Design the housing that guides one side of a lift carriage on a vertical shaft of 25 mm. It holds two self-aligning ball bushings, 25 × 40 × 58 mm, one above the other.

Datum is the shaft's axis at the carriage floor. The floor has a 29 mm hole for the shaft. A cover lies 120 mm above it. The carriage's main plate is 12 mm thick, and its front face stands 30 mm behind the axis; it has clearance holes for M6 at 19 mm either side and at heights of 15 and 105 mm. The sheet cover leaves 37 mm ahead of the axis and 28 mm outboard.

The child's weight, with the powered legs, tilts each block forward with 136 N·m. It carries no vertical load. Two per machine, 240 a year.

Stacked end to end, the bushings have centres 58 mm apart, so 136 N·m loads each with 2,340 N. Both must sit on one axis, which asks for a single bore in one solid block. I mill it from 6061-T6.

The 40 mm bore enters from below and stops 3.5 mm short of the top, where a 29 mm hole passes the shaft. That lip holds the bushings from above, and the floor, with its smaller hole, holds them from below. No retaining rings are needed. The bore is 116.5 mm deep for 116 mm of bushing.

The block is 52 mm wide and 55 mm deep, leaving 6 mm of wall at the sides and 5 mm in front. Its height of 120 mm fills the space and spreads the screws. The four M6 threads enter the rear corners beside the bore, where there is metal for 11 mm of thread. The front corners are rounded to 12 mm.

The model, in OpenSCAD:

```openscad
// Bushing block.

$fn = 96;

PITCH = 1;  // M6
LEAD_IN = 0.5;
GUIDE_Y = 255;
BOX_H = 120;
PLATE_Y = 285;
BLOCK_W = 52;
BLOCK_FRONT = 25;
BLOCK_SCREWS = [38, 90];
BUSHING_D = 40;  // ISO 10285 ball bushing 25 x 40 x 58
BUSHING_L = 58;
GUIDE_CLEAR = 29;

CORNER_R = 12;
back = PLATE_Y - GUIDE_Y;
eps = 0.01;

// The four corners of a rectangular hole pattern.
function grid(size, x = 0, y = 0) =
    [for (i = [-1, 1], j = [-1, 1]) [x + i * size[0] / 2, y + j * size[1] / 2]];

// A blind thread down along -z, with the core hole running on beyond it.
module tapped(size, depth) {
    drilled = depth + ceil(2.5 * PITCH);
    translate([0, 0, -depth])
        cylinder(d = size, h = depth + eps);
    translate([0, 0, -drilled])
        cylinder(d = size - PITCH, h = drilled + eps);
}

module block_profile() {
    hull() {
        for (i = [-1, 1])
            translate([i * (BLOCK_W / 2 - CORNER_R), CORNER_R - BLOCK_FRONT])
                circle(r = CORNER_R);
        translate([-BLOCK_W / 2, 0])
            square([BLOCK_W, back]);
    }
}

// Seat for two bushings, with a lead-in at the bottom.
module bushing_bore() {
    r = BUSHING_D / 2;
    depth = 2 * BUSHING_L + 0.5;
    rotate_extrude()
        polygon([
            [0, -eps],
            [r + LEAD_IN + eps, -eps],
            [r, LEAD_IN],
            [r, depth],
            [0, depth]
        ]);
}

module bushing_block() {
    difference() {
        linear_extrude(BOX_H)
            block_profile();
        translate([0, 0, -eps])
            cylinder(d = GUIDE_CLEAR, h = BOX_H + 2 * eps);
        bushing_bore();
        for (p = grid(BLOCK_SCREWS, 0, BOX_H / 2))
            translate([p[0], back, p[1]])
                rotate([-90, 0, 0])
                    tapped(6, 11);
    }
}

bushing_block();
```
